- The cover round a thermal cycler's sample block, seen whenever the lid is open. Spilt water must not pass it to the electronics.
- Datum: block centre, top of the housing's plinth.
- Housing: a recess 253.8 mm wide, with its rear wall at y = +80.4 mm. The front wall is at -103.3 mm at a height of 10 mm and leans 28 degrees forward going up, with a 10 mm radius at its foot. The ledge round the plinth is at -4 mm and drains at the sides, where the recess's rim has a notch from y = -39 to +37 mm.
- Screws, 2.9 mm, rise through the plinth at (±55, -77), (±94, -34) and (±94, 58) mm.
- Block frame: top at +4 mm, 160 x 136 mm, with an opening of 135 x 97 mm for sample plates. A foam seal, 5 mm thick when free, works on it at 3.2 mm and pushes up with at most 51 N (20 kPa on 2,550 mm²).
- Lid: its gasket lands at +10 mm on a 155 x 117 mm loop, with about 42 N.
- Wiped with 70% ethanol.
- 1,500 a year.

Water will get into the seam round this cover, so I let it through in a place where it does no harm. The deck stands on the plinth with six posts, and its outer edge ends 1 mm above the ledge at the sides and rear. Water passes under that edge and drains. The front has no such edge, and water there runs down the housing's sloping wall to the ledge.

It is moulded in PC-ABS V0 with a 2.8 mm top, and all screws come from below, so the visible face has no holes that collect dirt.

The window is 143 x 99 mm, larger than the frame's opening, so plates go in freely. The land round it is flat for the lid's gasket. A 2 mm collar hangs from the window's edge. It keeps the foam seal in place and covers it from the wiping cloth. The collar ends 1.2 mm above the frame, so the foam, not hard plastic, takes up differences in height.

The front edge follows the housing's 28 degree wall with a seam of about 0.5 mm at the top. Each side has a finger pocket, 66 x 8 mm and 11 mm deep, formed by a slide.

The model, in CadQuery:

```python
"""Deck. The brief's datum lies at y = 42, z = 181 here."""

import math
import cadquery as cq


def tan(a): return math.tan(math.radians(a))


def both(*spots): return [(s * x, y) for x, y in spots for s in (1, -1)]


WALL, DRAFT, SEAM = 2.8, 0.6, 0.4
COVE = 1.2
LEDGE = 177
PEAK_Y = -76.5
PEAK_Z = 219.5
BACK_SLOPE = 28
DECK = 191
DECK_HALF = 126.5
DECK_REAR = 122
NOTCH = (3, 79)
MID, WINDOW = 42, (143, 99)
PLINTH = LEDGE + 4
DECK_FOOT = LEDGE + 1
DECK_SCREWS = both((55, -35), (94, 8), (94, 100))
DECK_SEAL = (5, 3.2)
FRAME_TOP = DECK - WALL - DECK_SEAL[1]
COLLAR_Z = FRAME_TOP + 1.2


def back_y(z):
    """The y of the housing's front wall at height z."""
    return PEAK_Y + (PEAK_Z - z) * tan(BACK_SLOPE)


def posts(spots, d, z0, z1, draft=DRAFT):
    """Bosses or holes, d across at z0 and wider by their draft at z1."""
    height = abs(z1 - z0)
    post = cq.Solid.makeCone(
        d / 2, d / 2 + height * tan(draft), height, cq.Vector(0, 0, z0), cq.Vector(0, 0, z1 - z0)
    )
    return cq.Workplane().pushPoints(spots).eachpoint(lambda loc: post.moved(loc))


def slab(w, l, r, z0, z1, draft=DRAFT, at=(0, 0)):
    """A rounded block, w x l at z0 and wider by its draft at z1."""
    more = abs(z1 - z0) * tan(draft)
    start = cq.Sketch().rect(w, l).vertices().fillet(r)
    end = cq.Sketch().rect(w + 2 * more, l + 2 * more).vertices().fillet(r + more)
    return (
        cq.Workplane("XY", origin=(*at, z0))
        .placeSketch(start, end.moved(cq.Location(cq.Vector(0, 0, z1 - z0))))
        .loft(ruled=True)
    )


def across(points, half=200):
    """A side outline drawn across the body."""
    return cq.Workplane("YZ").polyline(points).close().extrude(half, both=True)


def deck_body(inset):
    return slab(2 * (DECK_HALF - inset), 200 - 2 * inset, 3 - inset / 2, DECK_FOOT - inset, DECK - inset, -DRAFT, (0, DECK_REAR - 100))


def finger_pocket():
    """The deck's right-hand grip, behind the rim's notch."""
    pocket = slab(NOTCH[1] - NOTCH[0] - 10, 8, 2, 0, -11, -1.5).faces("<Z").edges().fillet(COVE)
    side = cq.Plane(
        origin=(DECK_HALF, sum(NOTCH) / 2, (DECK + DECK_FOOT) / 2), xDir=(0, 1, 0), normal=(1, 0, 0)
    )
    return cq.Workplane(obj=pocket.val().moved(side.location))


def make_deck():
    notch = slab(16, NOTCH[1] - NOTCH[0] - 7, 3, DECK_FOOT, DECK - 1, at=(DECK_HALF - 4.8, sum(NOTCH) / 2))
    hollow = (
        deck_body(WALL)
        .cut(notch)
        .cut(notch.mirror("YZ"))
        .faces(">Z").edges().fillet(COVE)
    )
    pocket = finger_pocket()
    return (
        deck_body(0)
        .cut(hollow)
        .cut(pocket)
        .cut(pocket.mirror("YZ"))
        .union(posts(DECK_SCREWS, 6.5, PLINTH, DECK - 1))
        .union(slab(WINDOW[0] + 4, WINDOW[1] + 4, 5, COLLAR_Z, DECK - 1, at=(0, MID)))
        .cut(slab(*WINDOW, 3, COLLAR_Z, DECK, 3, (0, MID)))
        .cut(posts(DECK_SCREWS, 2.2, PLINTH + 7.5, PLINTH))
        .cut(across([
            (back_y(200) + SEAM, 200),
            (back_y(LEDGE + 4) + 2 * SEAM, LEDGE + 4),
            (back_y(LEDGE) + 8, LEDGE),
            (-90, LEDGE),
            (-90, 200),
        ]))
    )


result = make_deck()
```
